- Passes the push of a cable plug's housing on to a rubber seal that clamps the cable, across the length taken up by the crimp.
- Datum: the end face of the housing's barrel, a ring from 18.7 to 22 across; distances run toward the cable.
- Inside: a copper crimp cup, 14 across before crimping, ends at 20. It must not be touched.
- Outside: a screwed cover, whose bore narrows from 22.3 at 7 to 21.8 at 29.
- Seal: its flat face has to lie at 23. It is 22.2 across.
- The cable, with a jacket of up to 14, passes through. The sleeve is threaded onto it before crimping.
- Push: about 400 N when the cover is tightened by hand.
- How many: 4,000 a year.

The sleeve is a short column with a floor. The open end stands on the barrel, and the closed end pushes the seal. PA6 with 30% glass is stiff enough and insulates the crimp as well.

It is 23 long, which puts the seal where it belongs. At the open end it is 21.9 across with a 1.7 wall, so it covers nearly the whole ring of the barrel. The section is about 108 mm², and 400 N makes 3.7 MPa.

Outside it tapers to 21.3 by its draft. That follows the narrowing cover and leaves about 0.3 all round, so the cover can turn while the sleeve stands still.

The floor is also 1.7 thick, with a hole of 14.5 for the 14 jacket. A larger hole would let the seal creep through. The floor's inner face lies at 21.3, which is 1.3 beyond the cup. The inside is at least 17.9 wide, so a crimp that spreads still fits.

The mould parts and gates at the open end, away from the face that presses the seal.

The part in build123d (millimetres):

```python
"""Thrust sleeve. It stands on the end of the barrel, round the crimp, and presses the cable seal into the rear cover's cone.

The datum, the barrel's end face, lies at z = 45; z runs toward the cable.
"""

from math import radians, tan
from build123d import *

DRAFT_ANGLE = 0.75  # of mouldings, a side
DRAFT = tan(radians(DRAFT_ANGLE))
ROOT_R, NOOK_R = 0.8, 0.25  # of the inside corner at the floor, and of the outer edge at the seal
HEAD_L = 31
PLUG_L = 79
GLAND_L = 14
GLAND_END = HEAD_L + GLAND_L
CABLE_SEAL, CABLE_SQUEEZE, CABLE_WAY = (22.2, 11.2, 11), 1.5, 14.5  # for jackets of 11.5 to 14
COVER_END_T = 1.5
THRUST_D, THRUST_WALL, THRUST_END = 21.9, 1.7, PLUG_L - COVER_END_T - CABLE_SEAL[2] + CABLE_SQUEEZE


def outline(plane, points):
    """A polygon; a third number rounds that corner."""
    with BuildSketch(plane) as sketch:
        Polygon(*[p[:2] for p in points], align=None)
        for point in points:
            if len(point) == 3:
                fillet(sketch.vertices().sort_by_distance(point[:2])[0], point[2])
    return sketch.sketch


def half_section(points):
    """Radii and heights of a round piece."""
    return outline(Plane.XZ, points)


root = THRUST_D / 2
tip, floor = root - DRAFT * (THRUST_END - GLAND_END), THRUST_END - THRUST_WALL
with BuildPart() as sleeve:
    revolve(half_section([(root - THRUST_WALL, GLAND_END), (root, GLAND_END), (tip, THRUST_END, NOOK_R), (CABLE_WAY / 2, THRUST_END),
                          (CABLE_WAY / 2, floor), (tip - THRUST_WALL, floor, ROOT_R)]), Axis.Z)

result = sleeve.part
```
